- Sets the height of a stop screw on a robot's base, so that its head squarely meets a buffer on the swinging arm.
- Datum: the base's milled aluminium top face, z = 0.
- The screw is an M12 cap screw, 25 mm long, with a head Ø18 and 12 mm high. It passes through the part into the base.
- The buffer sweeps past between z 4 and z 17. The arm's underside is at z 17.
- In a crash the head takes about 40 kN sideways.
- Dry indoor air; the part stays visible.
- Two in each robot, 1,200 a year.

Screwed straight onto the base, the head would cover z 0 to 12 and meet only 8 mm of the buffer's 13. A 4 mm spacer lifts it to z 4 to 16, so it meets 12 mm and still passes 1 mm under the arm.

A plain ring Ø20 would set the height, but it wouldn't hold the crash. 40 kN at the middle of the head, z 10, would shear the 84 mm² of the M12 thread at about 475 MPa, all that a class 8.8 screw bears, and tilt the ring with 400 N m, which comes to some 730 MPa at its edge, on cast aluminium that yields near 200. So the ring runs on, away from the buffer, into a block 28 mm long, 28 wide and 16 high. It starts at the screw's axis: half the head stands free for the buffer, and a pocket Ø18.5 backs the other half. Two hardened dowel pins, Ø10 and 26 mm long, are pressed into the block and reach 10 mm into the base.

The bore is 12.5 mm. The fillet under an M12 head, up to Ø13.7, would ride on a sharp edge, and the head wouldn't sit flat, so the bore's upper edge has a 0.7 mm chamfer, to Ø13.9. Toward the buffer the foot is round and 20 mm wide, a little more than the head. The screw is tightened to 30 kN, and this half ring presses its half of that on 80 mm² of the soft aluminium, with some 190 MPa, just under the yield. The outer edges have 0.5 mm chamfers.

In a crash, friction under the foot takes about 4 kN. Even if the screw takes none of the other 36, they shear the pins at about 230 MPa and bend them with about 900, which hardened pins bear, and press them on 200 mm² of aluminium with 180 MPa on average. The pins hold at z -5 on average, 15 mm under the blow, so the block is tilted with up to 600 N m. The screw's 30 kN balance that 20 mm behind its axis, 8 mm inside the foot's end, where the aluminium bears about 120 MPa. The pocket leaves the head 0.25 mm all round, so a crash can bend the screw a little before the block backs it, and the screw is renewed after one.

The block itself is bent with up to some 520 MPa, where the pin holes weaken it. It is milled from flat bar of 42CrMo4, bought quenched and tempered, which yields above 700, and then blackened, which leaves the reamed holes their size.

The base's designer is asked for two holes for each stop, reamed through the top to Ø10.05: one 75.73 mm behind the shoulder's axis and 26.00 mm to the side, the other 86.61 and 34.82. The stop screw stays where it is. The block clears the shoulder flange by 2.5 mm and the conduit fitting by 3.5, so that fitting has to be tightened first.

The part in CadQuery (millimetres):

```python
"""Stop spacer."""

import cadquery as cq

CLEAR = {2.5: 2.9, 3: 3.4, 4: 4.5, 5: 5.5, 6: 6.6, 12: 12.5}
LEAD_IN = 0.5
J1_STOP_SCREW = 12
SPACER_D, SPACER_H = 20, 4
BLOCK_L, BLOCK_W, BLOCK_H, BLOCK_CORNER = 28, 28, 16, 2  # backs the screw's head, on the side away from the buffer
POCKET_D, HEAD_RELIEF = 18.5, 0.7  # the head's pocket, and the chamfer that clears the fillet under the head
PIN_HOLE, PINS = 9.98, [(16, 7), (16, -7)]  # reamed, so that two 10 mm dowel pins press in

SPACER_BORE = CLEAR[J1_STOP_SCREW]
BORE_SECTION = [
    (0, 0),
    (SPACER_BORE / 2, 0),
    (SPACER_BORE / 2, SPACER_H - HEAD_RELIEF),
    (SPACER_BORE / 2 + HEAD_RELIEF, SPACER_H),
    (POCKET_D / 2, SPACER_H),
    (POCKET_D / 2, BLOCK_H),
    (0, BLOCK_H),
]

# The block runs from the screw's axis toward +x; the buffer comes from -x
block = (
    cq.Workplane("XY")
    .box(BLOCK_L, BLOCK_W, BLOCK_H, centered=(False, True, False))
    .edges("|Z")
    .fillet(BLOCK_CORNER)
    .faces("<Z or >Z")
    .edges()
    .chamfer(LEAD_IN)
)
disc = cq.Workplane("XY").circle(SPACER_D / 2).extrude(SPACER_H).edges("%CIRCLE").chamfer(LEAD_IN)
bore = cq.Workplane("XZ").polyline(BORE_SECTION).close().revolve(360, (0, 0), (0, 1))
pins = cq.Workplane("XY").pushPoints(PINS).circle(PIN_HOLE / 2).extrude(3 * BLOCK_H / 2, both=True)

result = block.union(disc).cut(bore).cut(pins)
```
